A clamp holds two vacuum flanges together by drawing two claws toward each other with an M10 bolt. This part is the claw under the bolt's head.

Datum: the bolt's axis at the washer seat; Y toward the opposite claw, X away from the pipe.

- Washer, 21 mm across, seats at Y 0.
- Flange, 180 to 290 mm in diameter: rim edge at X −9.5, rim face at Y 8.3. Its groove spans X −12 to −17, with the floor at Y 10.3. Press on the floor only.
- Opposite claw: flat face at Y 24.0, reaching X 10.2. Take support there behind the bolt, 0.2 mm after landing in the groove.
- Tilt on the bolt: up to 2°.
- Bolt force 8 kN; groove force 3 kN, up to 4.5 kN.
- Room: X up to 15, 25 mm wide. Mass under 30 g.
- Clean-room air, isopropanol, 150 °C.
- 20,000 a year.

Everything this claw must touch can lie on one outline, so it is a 20 mm slice of extruded 6061-T6, about 21 g. Steel would weigh about 62 g. Clear anodising suits the clean room.

The lip spans X −13.0 to −16.8, which leaves a straight lip 0.6 mm of play in the smallest flange's curved groove. It stands 2.3 mm above the arm, so the arm clears the rim by 0.3 mm.

The arm is 8 mm thick. At 4.5 kN it carries 4,500 × 5.4 / 213 = 114 MPa at the throat, against 240 MPa yield. The 0.8 mm root radius concentrates this, and its skin may yield once.

A heel at the back, 4.3 mm thick, ends at Y 23.8 and so meets the opposite face after 0.2 mm of take-up. So far back, it gives the lip more of the force.

The 11 mm hole over a length of 20.5 mm permits about 2.8° of tilt.

CAD program (build123d, mm):

```python
"""Head jaw."""

from build123d import *

FLANGE_T = 12
GROOVE_DEPTH = 2
RING_WEB = 3.9
GRIP = 2 * (FLANGE_T - GROOVE_DEPTH) + RING_WEB
JAW_WIDTH = 20
JAW_LENGTH = 20.5
JAW_HEIGHT = 27.8
BACK_X = 11
ARM_T = 8
REACH = 7.3  # throat to hook: pushed home, the lip is over the ISO-K claw groove, 2.5 to 7.5 inside the rim
LIP_T = 3.8  # the straight lip has 0.6 of play in the curved groove of ISO-K160
LIP_PROUD = 2.3  # bears on the groove's floor, so that the arm clears the rim
HOOK_R = 6
CORNER_R = 0.8
LIP_ROOT_R = 0.4  # the least radius of an extrusion die
ARM_ROOT_R = 0.8  # no die leaves it sharp; twice the least radius, for strength
EDGE_R = 0.2
BODY_DEPTH = JAW_HEIGHT - REACH
THROAT_X = BACK_X - BODY_DEPTH
HOOK_X = BACK_X - JAW_HEIGHT
LIP_Y = ARM_T + LIP_PROUD
HEEL_T = 4.3
TAKE_UP = 0.2  # the lips land this much before the heel, for the scatter of flanges and ring
HEEL_PROUD = GRIP - TAKE_UP - 2 * (JAW_LENGTH - LIP_Y)  # the heel is the jaws' fulcrum
CLEARANCE_D = 11  # ISO 273 medium; lets the jaw rock onto its heel
CLEARANCE_SINK_D = 11.5


def corners(sketch, *points):
    return [sketch.vertices().sort_by_distance((x, y, 0))[0] for x, y in points]


def jaw_section(heel, stock=0):
    """Body, arm and lip, and on the head jaw a heel. The extruded bar has stock on the faces that bear."""
    with BuildSketch() as section:
        with Locations((THROAT_X, 0)):
            Rectangle(BODY_DEPTH, JAW_LENGTH + (0 if heel else stock), align=Align.MIN)
        with Locations((HOOK_X, 0)):
            Rectangle(JAW_HEIGHT, ARM_T, align=Align.MIN)
            Rectangle(LIP_T, LIP_Y + stock, align=Align.MIN)
        if heel:
            with Locations((BACK_X - HEEL_T, JAW_LENGTH)):
                Rectangle(HEEL_T, HEEL_PROUD + stock, align=Align.MIN)
        radii = {(HOOK_X, 0): HOOK_R, (THROAT_X, ARM_T): ARM_ROOT_R, (HOOK_X + LIP_T, ARM_T): LIP_ROOT_R}
        fillet([v for v in section.vertices() if v not in corners(section, *radii)], CORNER_R)
        for point, radius in radii.items():
            fillet(corners(section, point), radius)
    return section.sketch


section = jaw_section(heel=True)
hole_d = CLEARANCE_D
sink_d = CLEARANCE_SINK_D

with BuildPart() as part:
    extrude(section, amount=JAW_WIDTH / 2, both=True)
    fillet(part.edges().filter_by(Plane.XY), EDGE_R)
    with Locations(Plane.XZ, Plane.ZX.offset(JAW_LENGTH)):
        CounterSinkHole(hole_d / 2, sink_d / 2, counter_sink_angle=90)

result = part.part
```
